The rear castors of an outdoor robot are too short for its floor: the floor's underside is 310 mm above the ground and the castor's top plate only 235 mm. What fills that gap has to carry up to 3 kN, the castor's rating, with the wheel trailing 55 mm to any side, and it meets a plate of 140 x 110 mm with four 11 mm holes on 105 x 80 mm and the same hole pattern in the floor above. It lives in spray and grit, and the robot's makers need ten a year.

The gap is 75 mm and the load stands off-centre, so the part should bear near the plate's edges and hold no spare metal in the middle. I mill a block of 6061-T6 to the castor plate's own outline, 140 x 110 mm, and bore it through at 92 mm. The bore takes out about 1.3 kg and leaves walls of 9 mm at the narrowest place. About 8,400 mm² still bears, so 3 kN gives under 0.4 MPa when central.

Four 11 mm holes run straight through. Long M10 bolts then clamp floor, spacer and castor in one stack, and the spacer needs no threads of its own.

Ten a year don't pay for a casting pattern. A sawn block needs two set-ups, each cutting half the height, so that the cutters for bore and outline need reach only half of the 75 mm. Bare aluminium is enough against the spray.

The model, in CadQuery:

```python
"""Castor spacer. Its underside, at z = 0, lies on the castor's plate, 235 above the ground."""

import cadquery as cq

CLEAR = {3: 3.4, 4: 4.5, 5: 5.5, 6: 6.6, 8: 9, 10: 11, 12: 13}  # ISO 273 clearance holes
FLOOR_Z = 310
CASTOR_H = 235  # total height, ground to plate top
CASTOR_PL = 140  # plate length
CASTOR_PW = 110  # plate width
CASTOR_HX = 105  # bolt holes apart, along the plate's length
CASTOR_HY = 80  # bolt holes apart, along its width
SPACER_H, SPACER_BORE = FLOOR_Z - CASTOR_H, 92

spacer = (
    cq.Workplane("XY")
    .rect(CASTOR_PL, CASTOR_PW)
    .circle(SPACER_BORE / 2)
    .rarray(CASTOR_HX, CASTOR_HY, 2, 2)
    .circle(CLEAR[10] / 2)
    .extrude(SPACER_H)
)

result = spacer
```
